- Stub shaft that tilts the camera carrier inside a drone's camera head, through 110°. One per aircraft, 25 a year.
- Distances run outward along the tilt axis from the carrier's side face.
- Carrier: a 3 mm wall with a 10.03 mm bore and, for this shaft, three 3.4 mm holes on an 18 mm circle. The screws come from inside.
- Motor: a bought rotor ring, bore 26 mm, bonded on from 6.5 to 18.5 mm. It gives 0.25 N m, 0.7 at peak.
- Bearing 6801: 12 mm bore, from 22.5 to 27.5 mm. Its inner ring is 14.9 mm across at the shoulder. A spring presses the shaft outward against it with 25 N.
- Angle sensor: its board starts at 29.5 mm and reads a magnet, 6 mm across and 2.5 thick, which must turn on the axis.
- Clear room round the shaft: 35 mm across as far as 22 mm, then 21 mm up to the bearing and 18 mm beyond it.

Rotor, bearing and magnet must share one axis, or the motor's gap and the angle reading wander. I turn all three seats in one chucking, from 6061 bar.

From the carrier outward come a 10 mm pilot, 1.8 mm long, then a 30 mm flange that stops the rotor at 6.5 mm. The rotor's seat is 25.96 mm, which leaves 0.04 mm for adhesive. At 0.7 N m the bond sees about 0.06 MPa.

Next is a 14.5 mm shoulder at 22.5 mm. It is smaller than the bearing's inner ring, so the 25 N never rubs on the outer one. The 12 mm journal ends at 28.5 mm, 1 mm short of the sensor board, with a 6.1 mm pocket that sinks the magnet flush.

Three M3 threads, 6 mm deep, take the carrier's screws. The shaft stays solid behind them.

CAD program (CadQuery, mm):

```python
"""Tilt shaft."""

import cadquery as cq

PITCH = {2.5: 0.45, 3: 0.5, 4: 0.7, 5: 0.8, 6: 1}  # ISO 261 coarse
LEAD_IN = 0.5
TILT_BEARING = (12, 14.9, 21, 5)
YOKE_X = 50
TILT_MOTOR = dict(outer=50, stack=8, winding=4, gap=35, bore=26, rim=1.6)
TILT_SEAT = 17
HOUSING_FLANGE = 3
TILT_SHOULDER = 14.5
CARRIER_X = 44.5
TRUNNION_PILOT = 10
TRUNNION_BOLTS = dict(radius=9, startAngle=90, angle=360, count=3)


def tap_blind(body, pattern, m, depth):
    """Tapped blind holes, rising from the XY plane."""
    for d, deep in [(m, depth), (m - PITCH[m], depth + 2 * PITCH[m])]:
        body = body.copyWorkplane(cq.Workplane("XY")).polarArray(**pattern).circle(d / 2).cutBlind(deep)
    return body


TRUNNION_GAP = YOKE_X - CARRIER_X  # from the camera carrier's side to the yoke's outer face
TILT_ROTOR_Z = TRUNNION_GAP + HOUSING_FLANGE - 2
TILT_SHAFT_L = TRUNNION_GAP + TILT_SEAT + TILT_BEARING[3] + 1
MAGNET_SIZE = (6, 2.5)

seat, rotor_end = TRUNNION_GAP + TILT_SEAT, TILT_ROTOR_Z + TILT_MOTOR["stack"] + 4
outside = [
    (TILT_MOTOR["bore"] - 0.04, TILT_ROTOR_Z, rotor_end),
    (TILT_SHOULDER, rotor_end, seat),
    (TILT_BEARING[0], seat, TILT_SHAFT_L),
]

shaft = (
    cq.Workplane("XY")
    .circle((TILT_MOTOR["bore"] + 4) / 2)
    .extrude(TILT_ROTOR_Z)
    .edges("%CIRCLE")
    .chamfer(LEAD_IN)
)
for d, start, end in outside:
    shaft = shaft.faces(">Z").workplane().circle(d / 2).extrude(end - start).faces(">Z").chamfer(LEAD_IN)
shaft = shaft.faces("<Z").workplane().circle(TRUNNION_PILOT / 2).extrude(1.8).faces("<Z").chamfer(LEAD_IN)

shaft = shaft.faces(">Z").workplane().hole(MAGNET_SIZE[0] + 0.1, MAGNET_SIZE[1])
shaft = tap_blind(shaft, TRUNNION_BOLTS, 3, 6)

result = shaft
```
